Background: a robot cleaner sucks debris from the pool floor through a slot in its flat underside. This part frames the slot and keeps the suction close to the floor.

Requirements, from the slot's centre on the underside:
- Slot 135 × 35 mm, to stay fully open; the underside is 2.5 mm thick and rides 16 mm above the pool floor.
- Fourteen 4.2 mm holes: at x 0, ±34 and ±68 with y ±24.5; and at x ±75 with y ±10.
- Debris arrives from the front (+y); pieces 10 mm high must pass.
- At the sides and behind, leave a gap to the floor of no more than 5 mm.
- It will strike steps and drain covers and must survive.
- Free area: x ±86, y ±36 mm.
- Chlorinated water, 30,000 a year, no tools to fit.

A rigid frame 4 mm off the floor would catch on the first drain cover, so this one is injection moulded in TPE and folds out of the way.

A 2 mm base plate, 164 × 59 mm, lies round the open slot. From it a skirt reaches 12 mm down, which leaves 4 mm to the floor at the sides and behind. The skirt tapers from about 2 mm at the root to 1.6 mm at its edge, so it flexes and leaves the mould.

Across the front the skirt is cut back to 5 mm below the underside. That leaves an entrance 11 mm high and 147 mm wide, enough for the 10 mm debris.

Fourteen moulded plugs, 4 mm thick with 5.6 mm heads, pull through the holes. They hold the soft plate flat along all four sides without screws.

The model, in CadQuery:

```python
"""Inlet surround. Frames the slot; its skirt reaches toward the floor at the sides and behind."""

import cadquery as cq

SIDES = (-1, 1)
WALL = 2.5
SLOT_L = 135
SLOT_W = 35
PLUG_D = 4
SURROUND_PLUGS = [(x, s * 24.5) for s in SIDES for x in (-68, -34, 0, 34, 68)] + [(s * 75, y) for s in SIDES for y in (-10, 10)]


def rounded(length, width, r):
    """A rectangle with round corners."""
    return cq.Sketch().rect(length, width).vertices().fillet(r)


def plug(through):
    """A pull-through plug of a soft piece, standing on z = 0."""
    r = PLUG_D / 2
    return (
        cq.Workplane("XZ")
        .polyline([(0, -0.5), (r, -0.5), (r, through), (r + 0.8, through), (r + 0.8, through + 0.6), (1, through + 2.8), (0, through + 2.8)])
        .close()
        .revolve(360, (0, 0, 0), (0, 1, 0))
    )


frame = (
    cq.Workplane("XY", origin=(0, 0, -2))
    .placeSketch(rounded(SLOT_L + 29, SLOT_W + 24, 4))
    .extrude(2)
    .cut(cq.Workplane("XY", origin=(0, 0, -2)).placeSketch(rounded(SLOT_L, SLOT_W, 2)).extrude(2))
)

cavity = (
    cq.Workplane("XY", origin=(0, 0, -12))
    .placeSketch(rounded(SLOT_L + 20.4, SLOT_W + 16.4, 2.5))
    .extrude(11, taper=1)
)
skirt = (
    cq.Workplane("XY", origin=(0, 0, -1))
    .workplane(invert=True)
    .placeSketch(rounded(SLOT_L + 24, SLOT_W + 20, 4))
    .extrude(11, taper=1)
    .cut(cavity)
    .cut(cq.Workplane("XY", origin=(0, 0, -13)).box(SLOT_L + 12, 40, 8, centered=(True, False, False)))
)

pin = plug(WALL).val()
plugs = cq.Workplane("XY").pushPoints(SURROUND_PLUGS).eachpoint(lambda loc: pin.moved(loc))

result = frame.union(skirt).union(plugs)
```
